Behind the auger hood of a dredging robot, silty water passes a screen and must be gathered into one suction hose. Datum: the auger's axis, with y forward, z up and x across from the middle.

- The hood, of 4 mm stainless 304, has its flat back at y = -112. It curves away above z = 42 with a 70 mm outside radius and below z = -72 with 40 mm.
- The screen's rear face is at y = -114 and covers x = ±102, z = -68 to 38.
- Two arms of 304 stand with their inner faces at x = ±104.
- The hose stub is 86 mm outside and 76 mm in bore. It points rearward on x = 0, z = -15.
- Flow is 70 m³/h, with grains up to 15 mm.
- If the screen blocks, outside pressure exceeds inside by up to 2 bar.
- Keep it shallow, since the hose must bend behind it.
- 40 a year.

The arms already stand where end walls would go, so the box needs only a back and two flanges. One strip of 4 mm stainless 304, laser cut and folded twice, does it and welds to hood and arms.

It is 208 mm long, to fill the space between the arms, and 140 mm high about the stub's axis. The flanges clear the whole screen and land on the hood's curved corners, so each is cut to its own length.

Depth is a compromise between hose room and flow. The back stands 28 mm behind the hood, which leaves 22 mm between screen and back wall. A 15 mm grain passes, and the opening round the hose's mouth is π x 76 x 22 = 5,250 mm², more than the bore's 4,540.

With a blocked screen the back sees roughly 0.5 x 0.2 x 132²/4² = 109 MPa. The stub's hole is 86.4 mm.

CAD program (CadQuery, mm):

```python
"""Suction box. Gathers the flow behind the whole screen; its flanges land on the hood's two corners, and the arms close its ends."""

import math
import cadquery as cq

SHEET = 4
BEND_R = {2: 2, 3: 3, 4: 5}  # inside radius by thickness
STUB_D = 86
ARM_X = 104
HOOD_R = 112
HOOD_CORNER = 70
HOOD_STUB_Z = -15
SUCTION_BOX_H, SUCTION_BOX_DEPTH = 140, 28
TROUGH_CORNER = 40

low, high, back = HOOD_STUB_Z - SUCTION_BOX_H / 2, HOOD_STUB_Z + SUCTION_BOX_H / 2, -HOOD_R - SUCTION_BOX_DEPTH
low_end, high_end = (r - HOOD_R - math.sqrt(r**2 - (abs(z) - SHEET - HOOD_R + r) ** 2) for z, r in ((low, TROUGH_CORNER), (high, HOOD_CORNER)))

box = (
    cq.Workplane("YZ")
    .polyline([
        (high_end, high),
        (back, high),
        (back, low),
        (low_end, low),
        (low_end, low + SHEET),
        (back + SHEET, low + SHEET),
        (back + SHEET, high - SHEET),
        (high_end, high - SHEET),
    ])
    .close()
    .extrude(ARM_X, both=True)
)
box = box.edges("|X").filter(lambda e: abs(e.Center().y - (back + SHEET)) < 0.01).fillet(BEND_R[SHEET])
box = box.edges("|X").edges("<Y").fillet(BEND_R[SHEET] + SHEET)

stub_hole = cq.Workplane("XZ", origin=(0, back, HOOD_STUB_Z)).circle((STUB_D + 0.4) / 2).extrude(-SHEET)

result = box.cut(stub_hole)
```
